- Job: close the after end of an underwater vehicle's frame and carry its hull, rails and stern thruster. Two a year.
- Datum: centre line, lowest point and outer face.
- Hull: 219.1 mm tube at height 127, ending 10 mm inside the outer face. Its 224 mm cap sits on that end. The frame grows 1.2 mm more than the hull. Two M6 side screws steady the tube.
- Rails: 25 mm, at ±88, height 16, each held by an M6 side screw.
- Ballast rods: 12.7 mm, at ±113, height 46.
- Side plates: inner faces at ±114, outer at ±133, lower edges at height 215; M8 screws at heights 230 and 299.
- Thruster: four M5 bolts on a 38 mm square at height 285; 38 N sideways, 98 mm behind the outer face.
- Seawater; half of 51 kg rests on it ashore. Foam begins 46 mm inside the outer face.

The plate must hold threads in its edges and live in seawater, so I mill it from 25 mm HDPE, which neither corrodes nor sinks.

- The hull passes through a 219.5 mm hole. A 224.6 mm recess, 13 mm deep, leaves 3 mm behind the cap, more than the 1.2 mm of growth.
- That leaves 12 mm of full plate round the tube. The M6 screws sit there, 17.5 mm from the outer face.
- A round keel of 127 mm radius keeps 17 mm of plate below the hull.
- Shoulders at height 215 carry the side plates. Small round reliefs in their corners clear the cutter's radius, so that the side plates seat.
- The M8 threads are 24 mm deep, three diameters, because HDPE is soft.
- Thrust gives 38 × 98 = 3.7 N m, or about 49 N on each thruster bolt.
- The ballast rods lie in notches open to the edge.

The model, in FreeCAD:

```python
"""Stern plate. x runs to starboard from the centre line, y up from the lowest point, z aft from the inner face; the outer face is at z = 25."""

import math
import FreeCAD as App
import Part
from FreeCAD import Vector

INNER = 114
SIDE_T, END_T = 19, 25
OUTER = INNER + SIDE_T
LEDGE_Z = 215
END_TOP = 312
RELIEF_R = 3
FRAME_SCREW_Z = (230, 299)
KEEL_R, FOOT_Z, FOOT_X, FOOT_TOP, WAIST_Z = 127, 8, 113, 30, 115
KEEL_FILLET = 40
RAIL_D = 25
RAIL_X = 88
RAIL_Z = 16
ROD_D = 12.7
ROD_X = 113
ROD_Z = 46
HULL_Z = 127
HULL_D = 219.1
HULL_Y = 10
CAP_D = 224
CAP_RECESS = HULL_Y + 3  # the frame grows 1.2 more than the hull in 20 K
HULL_SCREW_Y = 17.5
STERN_Z = 285
FLANGE_HOLES = 38
COARSE = {2.5: 0.45, 3: 0.5, 4: 0.7, 5: 0.8, 6: 1, 8: 1.25, 10: 1.5}
DOWN, UP = Vector(0, 0, -1), Vector(0, 0, 1)


def polar(radius, angle, about=(0, 0)):
    return about[0] + radius * math.cos(math.radians(angle)), about[1] + radius * math.sin(math.radians(angle))


def corners_of(width, height, about=(0, 0)):
    return [(about[0] + u * width / 2, about[1] + v * height / 2) for u, v in ((1, 1), (-1, 1), (-1, -1), (1, -1))]


def outline(corners):
    """The edges from the first corner (x, y) to the last. A third number rounds that corner."""
    edges = []
    start = Vector(*corners[0][:2])
    for before, corner, after in zip(corners, corners[1:], corners[2:]):
        p = Vector(*corner[:2])
        if len(corner) > 2:
            size = corner[2]
            u = (Vector(*before[:2]) - p).normalize()
            v = (Vector(*after[:2]) - p).normalize()
            half = u.getAngle(v) / 2
            back = size / math.tan(half)
            a, b = p + u * back, p + v * back
            middle = p + (u + v).normalize() * (size / math.sin(half) - size)
            edges.append(Part.LineSegment(start, a).toShape())
            edges.append(Part.Arc(a, middle, b).toShape())
            start = b
        else:
            edges.append(Part.LineSegment(start, p).toShape())
            start = p
    edges.append(Part.LineSegment(start, Vector(*corners[-1][:2])).toShape())
    return edges


def bore(at, d, depth, along=DOWN):
    """A hole with a flat end. Its cutter starts 1 mm outside the mouth."""
    return Part.makeCylinder(d / 2, depth + 1, at - along, along)


def tapped(at, d, depth, along):
    """A blind tapped hole. depth: of its thread."""
    pitch = COARSE[d]
    drill = round((d - pitch) * 20) / 20
    drilled = depth + 2 * pitch
    return [
        bore(at, d, depth, along),
        bore(at, drill, drilled, along),
        Part.makeCone(drill / 2, 0, 0.3 * drill, at + along * drilled, along),
    ]


END_HALF = [(FOOT_X, FOOT_Z, 3), (FOOT_X, FOOT_TOP, 30), (OUTER, WAIST_Z, 200), (OUTER, LEDGE_Z), (INNER, LEDGE_Z), (INNER, END_TOP)]
END_RELIEFS = [(s * (INNER + polar(RELIEF_R, 45)[0]), LEDGE_Z + polar(RELIEF_R, 45)[1]) for s in (-1, 1)]  # they clear the cutter's radius from the shoulders' corners


def end_sketch():
    # centre of the fillet between the foot's underside and the keel
    fillet_y = FOOT_Z - KEEL_FILLET
    fillet_x = math.sqrt((KEEL_R + KEEL_FILLET) ** 2 - (HULL_Z - fillet_y) ** 2)
    ratio = KEEL_R / (KEEL_R + KEEL_FILLET)
    keel_x, keel_y = fillet_x * ratio, HULL_Z + (fillet_y - HULL_Z) * ratio

    def keel_fillet(s):
        centre = Vector(s * fillet_x, fillet_y, 0)
        a, b = Vector(s * fillet_x, FOOT_Z, 0), Vector(s * keel_x, keel_y, 0)
        middle = centre + ((a - centre) + (b - centre)).normalize() * KEEL_FILLET
        return Part.Arc(a, middle, b).toShape()

    other_half = [(-c[0], *c[1:]) for c in END_HALF[::-1]]
    edges = outline([(fillet_x, FOOT_Z)] + END_HALF + other_half + [(-fillet_x, FOOT_Z)])
    edges.append(keel_fillet(-1))
    edges.append(Part.Arc(Vector(-keel_x, keel_y, 0), Vector(0, HULL_Z - KEEL_R, 0), Vector(keel_x, keel_y, 0)).toShape())
    edges.append(keel_fillet(1))
    return Part.Face(Part.Wire(edges))


plate = end_sketch().extrude(Vector(0, 0, END_T))

cutters = [Part.makeCylinder(RELIEF_R + 0.05, END_T + 2, Vector(x, y, -1)) for x, y in END_RELIEFS]

# hull, rails and rods, with the chamfers on the inner face where they enter
entries = [(0, HULL_Z, HULL_D + 0.4)]
for s in (-1, 1):
    entries.append((s * RAIL_X, RAIL_Z, RAIL_D + 0.1))
    entries.append((s * ROD_X, ROD_Z, ROD_D + 0.1))
for x, y, d in entries:
    cutters.append(bore(Vector(x, y, END_T), d, END_T + 1))
    cutters.append(Part.makeCone(d / 2 + 2, d / 2, 2, Vector(x, y, -1), UP))
cutters.append(bore(Vector(0, HULL_Z, END_T), CAP_D + 0.6, CAP_RECESS))

for x, y in corners_of(FLANGE_HOLES, FLANGE_HOLES, (0, STERN_Z)):
    cutters.append(bore(Vector(x, y, END_T), 5.5, END_T + 1))

# holes in the plate's edges
for s in (-1, 1):
    inward = Vector(-s, 0, 0)
    for z in FRAME_SCREW_Z:
        cutters += tapped(Vector(s * INNER, z, END_T / 2), 8, 24, inward)
    cutters.append(bore(Vector(s * FOOT_X, RAIL_Z, END_T / 2), 6, FOOT_X - RAIL_X - 11, inward))
    cutters.append(bore(Vector(s * OUTER, HULL_Z, END_T - HULL_SCREW_Y), 6, OUTER - HULL_D / 2, inward))

result = plate.cut(cutters)
Part.show(result)
```
